One hand, with a cloth, lifts and tips a filled kettle by this part. Heights are from the stove.

- Neck: an upright copper ring, 81 mm outside diameter, plain from 99 to 133 mm. Above that, its rim is 86.6 mm across, up to 137 mm.
- Fixing points: four 2.5 mm rivets at 119 mm, square to the neck. One pair faces the spout, one pair is opposite, each rivet 6.5 degrees from the pair's middle.
- Lid: 86.5 mm across; its knob reaches 160 mm. The lid is raised 15 mm or more and taken out sideways, square to the spout's direction.
- Hand: at least 50 mm free above the knob.
- Top: under 250 mm.
- Load: 100 N upward at the top, without a lasting bend. The kettle must not swing on its fixings.
- Steam and stove heat.
- 400 a year, without forming dies.

A fixed loop in line with the spout leaves both sides open for the lid. It starts as a strip of half-hard C260 brass, 0.8 mm thick, cut by laser.

A flat strip that thin would bend too easily, so a rib and a rolled hem run along each edge. They roughly triple the section's bending strength and give the hand a round edge, at a width of 27 mm. They are rolled in while the strip is straight. The knees are annealed before bending, which leaves the shoulders soft; they need a load test at 100 N.

Each end is a 19 mm tab, curved like the neck, with two 2.7 mm holes, so the kettle cannot swing. The strip then turns outward under the rim, along a 17 mm shoulder, and up into a bow of about 70 mm radius. Its underside clears the knob by 60 mm, and its top is at 224 mm.

CAD program (FreeCAD, mm):

```python
"""Handle. Its origin is on the neck's axis, level with the foot of the tabs, 109 mm above the stove."""

from math import copysign, cos, radians, sin
import FreeCAD as App
import Part
from FreeCAD import Vector

STRAP_T = 0.8
NECK_D = 81
TAB_Z, TAB_L, KNEE_R = 109, 19, 5
SHOULDER_L, SHOULDER_RISE, CORNER_R = 17, 20, 16
SIDE_L, BOW_ANGLE = 2, 172
BAND_ANGLE = 9.5  # across the strap, from its middle: band, step, rib, hem
STEP_R, STEP_ANGLE = 1.1, 60
RIB_R, RIB_ANGLE = 3.6, 90
HEM_R, HEM_ANGLE = 1.1, 260
RIVET_Z = 119
RIVET_SPREAD = 6.5
RIVET_GRIP = 1.7
RIVET_HOLE_D = 2.7


def straight(start, heading, length):
    return (start[0] + length * cos(radians(heading)), start[1] + length * sin(radians(heading)))


def bend(start, heading, radius, angle):
    """Middle and end of an arc that leaves start at the heading and turns left by the angle."""
    r = copysign(radius, angle)
    x = start[0] - r * sin(radians(heading))
    y = start[1] + r * cos(radians(heading))
    return [(x + r * sin(radians(h)), y - r * cos(radians(h)))
            for h in (heading + angle / 2, heading + angle)]


def flip(point):
    return (-point[0], point[1])


def handle_path():
    """The handle's inner face, from the foot of one tab over the bow to the other."""
    foot, tab = (NECK_D / 2, 0), (NECK_D / 2, TAB_L)
    side_heading = 180 - BOW_ANGLE / 2
    knee = bend(tab, 90, KNEE_R, SHOULDER_RISE - 90)
    shoulder = straight(knee[1], SHOULDER_RISE, SHOULDER_L)
    corner = bend(shoulder, SHOULDER_RISE, CORNER_R, side_heading - SHOULDER_RISE)
    side = straight(corner[1], side_heading, SIDE_L)
    bow = bend(side, side_heading, side[0] / sin(radians(BOW_ANGLE / 2)), BOW_ANGLE)
    half = [foot, tab, *knee, shoulder, *corner, side]
    points = [Vector(x, 0, z) for x, z in half + [bow[0]] + [flip(p) for p in reversed(half)]]
    # lines and arcs take turns
    edges = []
    for i in range(0, len(points) - 1, 3):
        edges.append(Part.LineSegment(points[i], points[i + 1]).toShape())
        if i + 3 < len(points):
            edges.append(Part.Arc(*points[i + 1:i + 4]).toShape())
    return Part.Wire(edges)


def strap_face(offset):
    """Arc points from hem to hem, at an offset from the middle of the strap's thickness."""
    band_r = (NECK_D + STRAP_T) / 2 + offset  # curved like the neck
    angle = radians(BAND_ANGLE)
    points = [(0, band_r - NECK_D / 2), (band_r * sin(angle), band_r * cos(angle) - NECK_D / 2)]
    heading = -BAND_ANGLE
    # the edge is rolled under; on the tabs it is soldered to the neck
    for radius, turn in ((STEP_R, STEP_ANGLE), (RIB_R, -RIB_ANGLE), (HEM_R, -HEM_ANGLE)):
        points += bend(points[-1], heading, radius - copysign(1, turn) * offset, turn)
        heading += turn
    points = [flip(p) for p in reversed(points[1:])] + points
    return [Vector(NECK_D / 2 + y, -x, 0) for x, y in points]


def arcs(points):
    return [Part.Arc(start, middle, end).toShape()
            for start, middle, end in zip(points[0::2], points[1::2], points[2::2])]


outer = strap_face(STRAP_T / 2)
inner = strap_face(-STRAP_T / 2)[::-1]
section = Part.Wire(
    arcs(outer)
    + [Part.LineSegment(outer[-1], inner[0]).toShape()]
    + arcs(inner)
    + [Part.LineSegment(inner[-1], outer[0]).toShape()]
)
handle = handle_path().makePipeShell([section], True, False)

# Two on each tab of the handle, square to the neck
rivet_hole = Part.makeCylinder(
    RIVET_HOLE_D / 2,
    2 * RIVET_GRIP,
    Vector(NECK_D / 2 + STRAP_T - RIVET_GRIP, 0, RIVET_Z - TAB_Z),
    Vector(1, 0, 0),
)
for end in (0, 180):
    for side in (-1, 1):
        handle = handle.cut(
            rivet_hole.rotated(Vector(0, 0, 0), Vector(0, 0, 1), end + side * RIVET_SPREAD)
        )

result = handle
Part.show(result)
```
